- Job: the left-hand float of a small twin-hull solar boat. It carries half of a 300 g boat, with the deck's underside at least 25 mm above the water.
- Datum: midships, on the centre plane, at the deck's underside; x forward.
- The deck above is 432 mm long and reaches 61 mm out. Its cross planks are glued to this part's top, centred at x = -201, -78, 126 and 195. The two middle ones carry the strut and the shaft tube.
- A 40 mm propeller turns on the centre plane; stay at least 25 mm away from that plane.
- A separate flat lid, 4 mm thick, closes the inner side flush. Its outline follows this part.
- Mass with lid: 45 g at most. In the worst drop that mass pulls on the deck joint with about 45 N.
- If holed, it must still carry its 150 g.
- Fresh water and sun; 10 a year, no moulds.

Solid, a float of 430 x 30 x 48 mm holds about 530 cm³, or 80 g in rigid closed-cell foam of 150 kg/m³. That is well over the limit, so it is hollowed from the inner side. Foam routes quickly and needs no mould.

The depth of 48 mm is about 17 mm of draught plus 31 mm of freeboard. The width of 30 mm keeps the float slender, and its inner face lies 30 mm from the centre plane. The outer bilge is rounded at 16 mm.

Walls are 4 mm, thinning to about 3 mm at the bilge. Four bulkheads of 5 mm make five rooms, so one hole floods only one of them. The first bulkhead stands under the strut's plank and the last under the tube's. Stern and forefoot stay solid, as they take the bumps. A rebate 4 mm deep takes the lid and leaves a rim of at least 2 mm round it.

The model, in FreeCAD:

```python
"""Port float. It lies on its flat inner side: x is aft, y is up, z is outboard.

The origin is midships at the deck's underside, on the inner face, 30 mm out from the boat's centre plane.
"""

import math
import FreeCAD as App
import Part
from FreeCAD import Vector

DECK_L = 432
BOW_PLANK_W, TUBE_PLANK_W, SLOT_L = 42, 48, 24
TUBE_PLANK_X = DECK_L / 2 - BOW_PLANK_W - SLOT_L - TUBE_PLANK_W / 2
FLOAT_W = 30
FLOAT_BILGE_R = 16
FLOAT_DEPTH = 48
FLOAT_END = 215
FLOAT_PROFILE = [(-FLOAT_END, 0, 0), (-213, -24, 26), (-182, -43, 50), (-110, -FLOAT_DEPTH, 500),
                 (90, -FLOAT_DEPTH, 800), (187, -38, 18), (194, -20, 10), (FLOAT_END, 0, 0)]
FLOAT_WALL, FLOAT_LID_T, FLOAT_RIM, FLOAT_LID_PLAY = 4, 4, 2, 0.2
HOLLOW_FROM, HOLLOW_TO, HOLLOW_FLOOR_R, HOLLOW_CORNER_R = -200, 180, 10, 11  # stern and forefoot stay solid
BULKHEADS, BULKHEAD_T = 4, 5  # evenly spaced, the first under the strut plank and the last under the tube plank
SHAFT_X, SHAFT_ANGLE = 130, 15
STRUT_S = -215
STRUT_X = SHAFT_X + STRUT_S * math.cos(math.radians(SHAFT_ANGLE))


def rounded_polygon(corners):
    """A face through corners (x, y, radius)."""
    points = [Vector(x, y, 0) for x, y, _ in corners]
    bends = []
    for i, (_, _, radius) in enumerate(corners):
        corner = points[i]
        if not radius:
            bends.append((corner, None, corner))
            continue
        back = (points[i - 1] - corner).normalize()
        ahead = (points[(i + 1) % len(points)] - corner).normalize()
        half = back.getAngle(ahead) / 2
        reach = radius / math.tan(half)
        middle = corner + (back + ahead).normalize() * (radius / math.sin(half) - radius)
        bends.append((corner + back * reach, middle, corner + ahead * reach))
    edges = []
    for i, (start, middle, end) in enumerate(bends):
        edges.append(Part.LineSegment(bends[i - 1][2], start).toShape())
        if middle is not None:
            edges.append(Part.Arc(start, middle, end).toShape())
    return Part.Face(Part.Wire(edges))


def float_outline():
    """Side view of a float, drawn on past the deck so that the bilge runs out through the top."""
    (x0, y0, _), (x1, y1, _) = FLOAT_PROFILE[:2]
    (x2, y2, _), (x3, y3, _) = FLOAT_PROFILE[-2:]
    past = FLOAT_W
    stern = (x0 + (x0 - x1) * past / (y0 - y1), past, 0)
    stem = (x3 + (x3 - x2) * past / (y3 - y2), past, 0)
    return rounded_polygon([stern, *FLOAT_PROFILE[1:-1], stem])


def hollow_outline(start, end):
    """The side view between two places along the float, less the walls, with round corners."""
    inset = FLOAT_WALL + HOLLOW_CORNER_R
    inside = float_outline().makeOffset2D(-inset)
    window = Part.makePlane(end - start - 2 * HOLLOW_CORNER_R, 2 * FLOAT_DEPTH,
                            Vector(start + HOLLOW_CORNER_R, -inset - 2 * FLOAT_DEPTH, 0))
    return inside.common(window).Faces[0].makeOffset2D(HOLLOW_CORNER_R)


def float_rooms():
    bulkheads = [STRUT_X + k * (TUBE_PLANK_X - STRUT_X) / (BULKHEADS - 1) for k in range(BULKHEADS)]
    starts, ends = [HOLLOW_FROM, *(x + BULKHEAD_T / 2 for x in bulkheads)], [*(x - BULKHEAD_T / 2 for x in bulkheads), HOLLOW_TO]
    return [hollow_outline(start, end) for start, end in zip(starts, ends)]


def hollow(outline):
    """One room, with its floor rounded to follow the bilge."""
    room = outline.extrude(Vector(0, 0, FLOAT_W - FLOAT_WALL))
    floor = max(room.Faces, key=lambda f: f.CenterOfMass.z)
    return room.makeFillet(HOLLOW_FLOOR_R, floor.Edges)


def lid_outline(play=0):
    """With play, the rebate that takes the lid."""
    return hollow_outline(HOLLOW_FROM, HOLLOW_TO).makeOffset2D(FLOAT_WALL - FLOAT_RIM - FLOAT_LID_PLAY + play)


def make_starboard_float():
    """It lies on its flat tunnel side: y is up, z is outboard."""
    hull = float_outline().extrude(Vector(0, 0, FLOAT_W))
    outboard = max(hull.Faces, key=lambda f: f.CenterOfMass.z)
    hull = hull.makeFillet(FLOAT_BILGE_R, sorted(outboard.Edges, key=lambda e: e.CenterOfMass.y)[:-1])
    below_deck = Part.makeBox(2 * DECK_L, 2 * FLOAT_DEPTH, 2 * FLOAT_W,
                              Vector(-DECK_L, -2 * FLOAT_DEPTH, -FLOAT_W / 2))
    hull = hull.common(below_deck)
    for room in float_rooms():
        hull = hull.cut(hollow(room))
    hull = hull.cut(lid_outline(FLOAT_LID_PLAY).extrude(Vector(0, 0, FLOAT_LID_T)))
    return hull.removeSplitter()


result = make_starboard_float().mirror(Vector(0, 0, 0), Vector(1, 0, 0))
Part.show(result)
```
